Pushed onto busbar trunking, a tap-off unit needs a catch above and below that snaps over the casing's flange and opens under the hand. In mm outward from the trunking's middle and behind the unit's back (minus is in front): the flange's edge is at 73 and 12 deep, with a groove 5 deep and 10 wide after it; a 5 pivot pin is at 71, -8; a coil, 8 bore, stands at 67, -25 and pushes outward with 11 N when 28.5 long; and the hand opening is 54 wide, from -49 to 21, with its rim at 100. The shut cover's 7.5 plunger, at 82.5, reaches to -32.5 and must lock the catch, screws at 80, 22 to either side and driven from behind, need 8 clear for a driver, and a 100 N pull at the cover's corner plus the unit's weight loads one catch with 160 N; 20,000 a year.

The catch must snap on by itself, hold 160 N and stay locked while the cover is shut. I mould it in PA6-GF30 V0, which is stiff and insulates the hand.

- **Hooks:** they drop 4 mm behind the flange with 0.8 mm play. The pivot is level with the hooked face, so a straight pull does not turn the claw. Four plates, 2.5 mm thick there, bear on 4 x 2.5 x 4 = 40 mm², or 4 MPa.
- **Ramp:** it rises 5 mm in 7 mm, so the flange lifts the hooks as the unit is pushed on.
- **Pad:** 53 x 64 mm. Its front edge meets the opening's end after 16°, when the hooks have risen 5.8 mm.
- **Lock:** a rib under the pad ends 0.45 mm above the plunger, so the pad cannot be pressed. If the claw is lifted, the rib blocks the plunger.
- **Legs:** they stay within 17 mm of the middle, clear of the screws, and are cored from the pad's face.

CAD program (build123d, mm):

```python
"""Claw."""

from math import cos, radians, sin, tan
from build123d import *

WALL, RIB, PLAY, DRAFT = 3, 2.4, 0.3, 0.6
SLOPE = tan(radians(DRAFT))
FAR = 250
CUT = Mode.SUBTRACT
SIDES = (1, -1)
COLLAR_Z = 52
TRUNK_HALF = 73
FLANGE = 12
CATCH = 4
REST, HOOK_Y, HOOK_Z = TRUNK_HALF + PLAY, FLANGE + 0.8, TRUNK_HALF - CATCH
CLAW_RAMP, LATCH_RAMP = ([(HOOK_Y, HOOK_Z), (HOOK_Y + 1, HOOK_Z), (HOOK_Y + run, HOOK_Z + rise)] for run, rise in ((8, 5), (16, 9)))
BRACKET_FLOOR = 64
PAD_HALF, PAD_BACK, PAD_TOP = 26.5, 21, 98.5
LEG_X, LEG_Y, LEG_CORE = 10, -5, (8, 14)
PIVOT_Y, PIVOT_Z, CLAW_PIN_D, CLAW_SWING, CLAW_SPRING_Y = -8, 71, 5, 16, -25
FIX_Z = 80
PLUNGER_Y = 82.5
BOLT_HOLE = 8.4
CLAW_BOLT_Z = 32.5


def sind(angle):
    return sin(radians(angle))


def cosd(angle):
    return cos(radians(angle))


def shape(points, r=0):
    """A polygon with rounded corners."""
    turn = sum(a[0] * b[1] - a[1] * b[0] for a, b in zip(points, [*points[1:], points[0]]))
    with BuildSketch() as sketch:
        Polygon(*(points if turn > 0 else points[::-1]), align=None)
        if r:
            fillet(sketch.vertices(), r)
    return sketch.sketch


def rect(x0, x1, y0, y1, r=0):
    return shape([(x0, y0), (x1, y0), (x1, y1), (x0, y1)], r)


def centred(x, y, half_x, half_y, r=0):
    return rect(x - half_x, x + half_x, y - half_y, y + half_y, r)


def grown(sketch, amount):
    with BuildSketch() as result:
        add(sketch)
        if amount:
            offset(amount=amount)
    return result.sketch


def drafted(sketch, z0, z1, mode=Mode.ADD, grow=0):
    """Extrudes the sketch from z0 to z1, narrowing by the draft."""
    return loft([grown(sketch, grow - abs(z - z0) * SLOPE).moved(Pos(Z=z)) for z in (z0, z1)], ruled=True, mode=mode)


def posts(points, d, z0, z1, mode=Mode.ADD):
    """Round bosses or cored holes from z0 to z1, narrowing by the draft."""
    radii = (d / 2, d / 2 - abs(z1 - z0) * SLOPE)
    with Locations([(x, y, (z0 + z1) / 2) for x, y in points]):
        Cone(*(radii if z1 > z0 else radii[::-1]), abs(z1 - z0), mode=mode)


def rounds(points, d, z0, z1, mode=Mode.ADD):
    with Locations([(x, y, (z0 + z1) / 2) for x, y in points]):
        Cylinder(d / 2, abs(z1 - z0), mode=mode)


def across(sketch, plane, half=FAR, mode=Mode.ADD):
    """Extrudes the sketch to both sides of the plane."""
    return extrude(plane * sketch, half, both=True, mode=mode)


def disc(x, y, d):
    with BuildSketch() as sketch, Locations((x, y)):
        Circle(d / 2)
    return sketch.sketch


def bracket_wall(z):
    """Where the front end of the hand opening lies at height z."""
    return WALL - COLLAR_Z - (z - BRACKET_FLOOR) * SLOPE


PAD_FRONT = PIVOT_Y + (bracket_wall(PAD_TOP - 9) - PIVOT_Y + (PAD_TOP - PIVOT_Z) * sind(CLAW_SWING)) / cosd(CLAW_SWING)

under, half_x, half_y = PAD_TOP - WALL, LEG_CORE[0] / 2, LEG_CORE[1] / 2
with BuildPart() as claw:
    # Two hollow legs, whose sides run on as hooks
    for x in (-LEG_X, LEG_X):
        drafted(centred(x, LEG_Y, half_x + 1, half_y + RIB), under, FIX_Z - WALL)
        for s in SIDES:
            drafted(rect(x + s * half_x, x + s * (half_x + WALL), PIVOT_Y - 8, CLAW_RAMP[-1][0]), under, PIVOT_Z - 5)
    across(shape([(-1.5, 0), (-1.5, REST), (HOOK_Y, REST), *CLAW_RAMP, (FAR, REST), (FAR, 0)]), Plane.YZ, mode=CUT)
    across(shape([(PIVOT_Y - 9, PIVOT_Z), (PIVOT_Y - 3, PIVOT_Z - 6), (PIVOT_Y - 9, PIVOT_Z - 6)]), Plane.YZ, mode=CUT)
    across(disc(PIVOT_Y, PIVOT_Z, CLAW_PIN_D + PLAY), Plane.YZ, mode=CUT)
    drafted(rect(-PAD_HALF, PAD_HALF, PAD_FRONT, PAD_BACK, 1), PAD_TOP, under)
    for x in (-LEG_X, LEG_X):
        drafted(centred(x, LEG_Y, half_x, half_y, 1), PAD_TOP, FIX_Z, CUT)
    posts([(0, CLAW_SPRING_Y)], 7.4, under, under - WALL)
    rounds([(0, CLAW_SPRING_Y)], 4, under - WALL, under, CUT)
    # The plunger passes under this rib and locks the claw; the rib of a lifted claw stops the plunger
    drafted(rect(-1.8, 1.8, PAD_FRONT + PLAY, -CLAW_BOLT_Z), under, PLUNGER_Y + BOLT_HOLE / 2)

result = claw.part
```
